Between a gearbox and its 3 kW servo motor (9.4 kg, 29 N m peak) in a closed, unvented cover, this part joins the two and must carry some 300 W of motor heat to an aluminium plate 83 mm above their common axis. The gearbox's rear face has a 76 mm pilot 3.5 mm long and four M6 threads on 90 mm, turned 30°; its 54 mm clamping hub reaches 25 mm behind that face, its shaft bore ends 21 mm in front of it, and its clamp screw lies 15 mm behind the face and 19 mm to one side, tightened from below. The motor has a 116 mm square flange, a 110 mm pilot 3.5 mm long, four M8 screws on 130 mm at 45° and a shaft 24 mm thick and 50 long. The motor's two cables rise over the adapter through a window in the plate, 25 to 65 mm from the axis on the clamp screw's side. A 1 mm thermal pad of 6 W/m K is available; 300 sets a year.

The shaft settles the thickness: 50 mm less the 21 mm it can enter is 29, so 30 mm leaves 1 mm at its end. I mill the adapter from 6061-T6 plate, which conducts well, and cut both 4 mm pilot recesses in one set-up so that motor and gearbox share an axis.

A 60 mm bore clears the clamping hub by 3 mm. The M6 heads sink inside the motor's pilot, where the motor covers them. From below, a 12.5 mm hole leads to the clamp screw, and its mouth is tapped M14 x 1.5 for a plug.

For the heat, the motor's square grows a saddle 76 mm wide that ends 0.8 mm under the plate and squeezes the pad. It stops 7 mm short of the cables' window. With 6 W/m K the pad costs 300 x 0.0008/(6 x 0.076 x 0.030) = 18 K. The saddle's 24 mm of aluminium above the square, at 167 W/m K, cost another 300 x 0.0242/(167 x 0.076 x 0.030) = 19 K. So the motor's flange runs at least 37 K hotter than the plate, and more for the heat that comes round the bore; the motor's continuous rating must be checked at that temperature.

The part in CadQuery (millimetres):

```python
"""Motor adapter. z = 0 is the gearbox's rear face and z runs along the axis toward the motor; the plate above lies toward +y."""

import math
import cadquery as cq

METRIC = {4: (0.7, 3.3, 4.5, 8), 5: (0.8, 4.2, 5.5, 10), 6: (1, 5, 6.6, 11), 8: (1.25, 6.8, 9, 15), 10: (1.5, 8.5, 11, 18), 12: (1.75, 10.2, 13, 20)}
DRILL_POINT = 140
LEAD_IN = 0.5
SHOULDER_DROP = 83          # common axis under the aluminium plate
GEARBOX_END = 156
CLAMP_AT = 171
CLAMP_OFFSET = -19
MOTOR_SQUARE, MOTOR_CORNER, MOTOR_PILOT_D, MOTOR_CIRCLE = 116, 6, 110, 130
ADAPTER_THICK, ADAPTER_BORE, ADAPTER_PILOT_D, ADAPTER_RECESS = 30, 60, 76, 4
ADAPTER_CIRCLE, ADAPTER_CLOCK, ADAPTER_SINK = 90, 30, 11
MOTOR_THREAD = (16, 20)
SADDLE_WIDTH = 76
SADDLE_FILLET = 8.5
PAD_GAP = 0.8
PLUG_D = 14
PLUG_PITCH = 1.5
PLUG_TAPPED = 13


def polar(radius, angle):
    return radius * math.cos(math.radians(angle)), radius * math.sin(math.radians(angle))


def circle_of(diameter, count, start=0):
    return [polar(diameter / 2, start + 360 * k / count) for k in range(count)]


ADAPTER_HOLES = circle_of(ADAPTER_CIRCLE, 4, ADAPTER_CLOCK)
MOTOR_HOLES = circle_of(MOTOR_CIRCLE, 4, 45)


def tapped(size, thread, depth, point=DRILL_POINT):
    """A blind tapped hole down from the origin, with the drill's point."""
    r, core = size / 2, METRIC[size][1] / 2
    tip = depth + core / math.tan(math.radians(point / 2))
    return (
        cq.Workplane("XZ")
        .polyline([(0, 0), (r, 0), (r, -thread), (core, -thread), (core, -depth), (0, -tip)])
        .close()
        .revolve(360, (0, 0), (0, 1))
        .val()
    )


def adapter_blank():
    """The motor's square, and on its +x side the saddle that reaches up to the plate."""
    half = MOTOR_SQUARE / 2
    saddle = (
        cq.Workplane("XY", origin=(half - SADDLE_WIDTH, 0, 0))
        .rect(SADDLE_WIDTH, SHOULDER_DROP - PAD_GAP, centered=False)
        .extrude(ADAPTER_THICK)
    )
    return (
        motor_square()
        .union(saddle)
        .edges(cq.selectors.NearestToPointSelector((half - SADDLE_WIDTH, half, ADAPTER_THICK / 2)))
        .fillet(SADDLE_FILLET)
    )


def motor_square():
    return (
        cq.Workplane("XY")
        .rect(MOTOR_SQUARE, MOTOR_SQUARE)
        .extrude(ADAPTER_THICK)
        .edges("|Z")
        .chamfer(MOTOR_CORNER)
    )


back = cq.Workplane("XY", origin=(0, 0, ADAPTER_THICK))
front = cq.Workplane("XY")
clamp_side = cq.Workplane("XZ", origin=(CLAMP_OFFSET, -MOTOR_SQUARE / 2, CLAMP_AT - GEARBOX_END))
motor_thread = tapped(8, *MOTOR_THREAD)

adapter = (
    adapter_blank()
    .copyWorkplane(back)
    .cboreHole(ADAPTER_BORE, MOTOR_PILOT_D, ADAPTER_RECESS)
    .faces(">Z")
    .edges(cq.selectors.RadiusNthSelector(-1))
    .chamfer(LEAD_IN)
    .copyWorkplane(front)
    .circle(ADAPTER_PILOT_D / 2)
    .cutBlind(ADAPTER_RECESS)
    .faces("<Z")
    .edges(cq.selectors.RadiusNthSelector(-1))
    .chamfer(LEAD_IN)
    .copyWorkplane(back)
    .pushPoints(ADAPTER_HOLES)
    .cboreHole(METRIC[6][2], METRIC[6][3], ADAPTER_SINK)
    .cut(back.pushPoints(MOTOR_HOLES).eachpoint(lambda loc: motor_thread.moved(loc), True))
    .copyWorkplane(clamp_side)     # way to the clamp screw
    .cboreHole(PLUG_D - PLUG_PITCH, PLUG_D, PLUG_TAPPED, depth=MOTOR_SQUARE / 2)
)

result = adapter
```
